- Two of these stand on the lid of an overhead trolley, 658 mm apart, and hold a 4 mm steel wire between them. The crew ties hand lines to the posts, at the wire's height.
- Lid: 6 mm steel plate, the datum. The post is welded upright on it.
- Wire: level, 200 mm above the lid, fastened through the post.
- Load: 500 N sideways at the wire.
- The top must be closed against grit by a standard push-in plug, 10 mm long.
- 24 a year.

Sideways pull at 200 mm gives 100 Nm at the lid, whichever way the line is drawn, so a round tube is the natural section.

S355 tube of 25 × 3 mm has a section modulus of 1,022 mm³. The root therefore sees 98 MPa, well under the steel's yield of 355 MPa. The 3 mm wall is also easy to weld to a 6 mm lid.

The post is sawn to 220 mm. An 8 mm hole through both walls at 200 mm takes the wire with room for its fastening. Above the hole's edge 16 mm remain, so the 10 mm plug goes in without touching the wire. The weld closes the bottom, and post and lid are painted together.

The model, in build123d:

```python
"""Tow post."""

from types import SimpleNamespace as Size
from build123d import *

POST = Size(d=25, wall=3, length=220, eye=200)


def disc(d, z0, z1, spots=((0, 0),), plane=Plane.XY, mode=Mode.ADD):
    """Cylinders along a plane's normal."""
    with Locations(*[plane.location * Pos(x, y, (z0 + z1) / 2) for x, y in spots]):
        Cylinder(d / 2, abs(z1 - z0), mode=mode)


def holes(d, z0, z1, spots=((0, 0),), plane=Plane.XY):
    disc(d, z0, z1, spots, plane, Mode.SUBTRACT)


ALONG_X = Plane.YZ  # spots are (y, z); depth runs toward +X

with BuildPart() as part:
    disc(POST.d, 0, POST.length)
    holes(POST.d - 2 * POST.wall, 0, POST.length)
    holes(8, -POST.d / 2, POST.d / 2, [(0, POST.eye)], ALONG_X)

result = part.part
```
